Each drive unit of a robot car stands on a 3 mm deck, held between two of these pieces, one on either flank. The car's weight hangs from them. Heights are from the midpoint between the two clamping screws.

- Two M3 screws, 8.75 mm above and below the midpoint, pass through both pieces and the unit.
- Deck top at -11.5, underside at -14.5. Its slots are 11.4 x 3.4 mm; the outer one is open at the deck's edge, so only 2 mm of thickness lies under the deck.
- An upper deck begins at +18.5.
- Nothing below -21, for floor clearance.
- Outside, the wheel's rim is 6.5 mm from the unit's flank, and a screw head 2.4 high must fit between.
- Worst pull, with the car on one wheel: 34 N, which may all come on the edge nearer the axle.
- The builder must be able to take up all slack against the deck.
- 160,000 a year.

A flat T does the whole job. The stem passes through the deck's slot, and the head stays beneath and carries the deck. I cut it by laser from 3 mm acrylic. That thickness fits the 3.4 slot and leaves 1.1 mm between screw head and rim.

The stem is 11 wide. The head is 15 wide and 4 high, so each shoulder bears on 1.8 mm of deck and the lowest point is at -18.5. At the outer slot the 34 N may rest on one shoulder, 1.8 x 2 = 3.6 mm², about 9 MPa. Beside a screw hole the stem has 7.6 x 3 mm left, which sees about 5 MPa with the pull off centre.

Both holes are 3.4 wide and 4.6 long, upright. A round upper hole would stop the head's lift at 0.2 mm, or 0.3 with the play in the unit's own 3.2 holes, and a deck of acrylic sold as 3 mm may be only 2.5, which leaves 0.5. With the screws loose, the builder can pull the head up by 0.8. The screws' grip holds it there. With the 34 N on one shoulder, 6.6 off centre, each screw must hold 17 N upright and 34 x 6.6 / 17.5 = 12.8 N sideways, 21.3 N together. At a friction of 0.2 that needs about 106 N from each, which an M3 gives with a hand's turn. If the screws work loose, the head can sink to -19.4, still above -21. The outer corners are rounded at 1.5 for the fingers.

The part in CadQuery (millimetres):

```python
"""T-tab. Lies flat, with its origin midway between the two screws; the head's shoulders bear under the lower deck."""

import cadquery as cq

SHEET = 3
TAB_W, TAB_TOP, TAB_R = 11, 4.3, 1.5
TAB_HEAD_W, TAB_HEAD_H, TAB_HOLE, TAB_OBLONG = 15, 4, 3.4, 4.6  # both holes are upright slots, which let the head be drawn up by 0.8
CASE_H = 23
MOUNT_PITCH = 17.5

shoulder = -CASE_H / 2 - SHEET
head = cq.Workplane("XY", origin=(0, shoulder - TAB_HEAD_H, 0)).box(
    TAB_HEAD_W, TAB_HEAD_H, SHEET, centered=(True, False, False)
)
slots = (
    cq.Workplane("XY")
    .pushPoints([(0, MOUNT_PITCH / 2), (0, -MOUNT_PITCH / 2)])
    .slot2D(TAB_OBLONG, TAB_HOLE, 90)
    .extrude(SHEET)
)
tab = (
    cq.Workplane("XY", origin=(0, shoulder, 0))
    .box(TAB_W, MOUNT_PITCH / 2 + TAB_TOP - shoulder, SHEET, centered=(True, False, False))
    .union(head)
    .edges("|Z")
    .edges("<Y or >Y")
    .fillet(TAB_R)
    .cut(slots)
)

result = tab
```
